Dirty water is sucked from a floor squeegee into a hose. Design the connector between the squeegee's beam and the hose.

Datum: the beam's top face, on the axis of its hole.
- The beam is anodised aluminium, 26 mm wide and 20 high, with a reamed 22 mm hole right through it.
- A flat arm lies on the beam, 6 mm thick, with a 36 mm wide slot round the connector.
- The hose has a free bore of 23.75 mm and is 31 mm outside. It is pushed on by hand and has no clip.
- The narrowest place further up the line is 19.5 mm. Nothing that enters may stick there.
- Suction 15 kPa. The hose bends as the beam swings by 20° each way and rises by 45 mm.
- The connector stays in the beam when the squeegee is rinsed.
- Dirty water, grit and detergent.
- 200 a year.

The bore is set first. At 19 mm it is the narrowest place in the line, so what passes here passes the 19.5 mm further up.

The piece is round and made 200 times a year, so it is turned from bar. Aluminium 6061-T6, anodised like the beam, avoids a couple of unlike metals in the wet joint.

A spigot of 21.9 mm goes 12 mm into the beam's hole and leaves 0.05 mm all round for glue. Its wall is 1.45 mm. Above it the body widens to 25 mm, which stretches the hose so that it grips. The shoulder rests on the beam, which sets the height and takes the push when the hose is fitted. At 25 mm it still lies within the beam's 26.

The body is 26 mm tall, slightly more than the hose's bore. That gives a long grip against the bending hose, which also passes down through the arm's slot. A 1 mm chamfer at the top starts the hose.

The model, in build123d:

```python
"""Suction port."""

from build123d import *

HOSE_BORE = 25
PORT_SEAT_D = 22
PORT_BORE = 19
PORT_L = 26
PORT_SPIGOT_D, PORT_SPIGOT_L = PORT_SEAT_D - 0.1, 12


def outline(points, radius=0):
    with BuildSketch() as shape:
        area = sum(a[0] * b[1] - a[1] * b[0] for a, b in zip(points, [*points[1:], points[0]]))
        Polygon(*(points if area > 0 else points[::-1]), align=None)
        if radius:
            fillet(shape.vertices(), radius)
    return shape.sketch


def turned(*points):
    """A solid of revolution about z through (radius, z) points."""
    with BuildPart() as solid:
        with BuildSketch(Plane.XZ):
            add(outline(points))
        revolve(axis=Axis.Z)
    return solid.part


r, s, inside = HOSE_BORE / 2, PORT_SPIGOT_D / 2, PORT_BORE / 2

result = turned((inside, -PORT_SPIGOT_L), (s - 0.5, -PORT_SPIGOT_L), (s, 0.5 - PORT_SPIGOT_L), (s, 0), (r, 0), (r, PORT_L - 1), (r - 1, PORT_L), (inside, PORT_L))
```
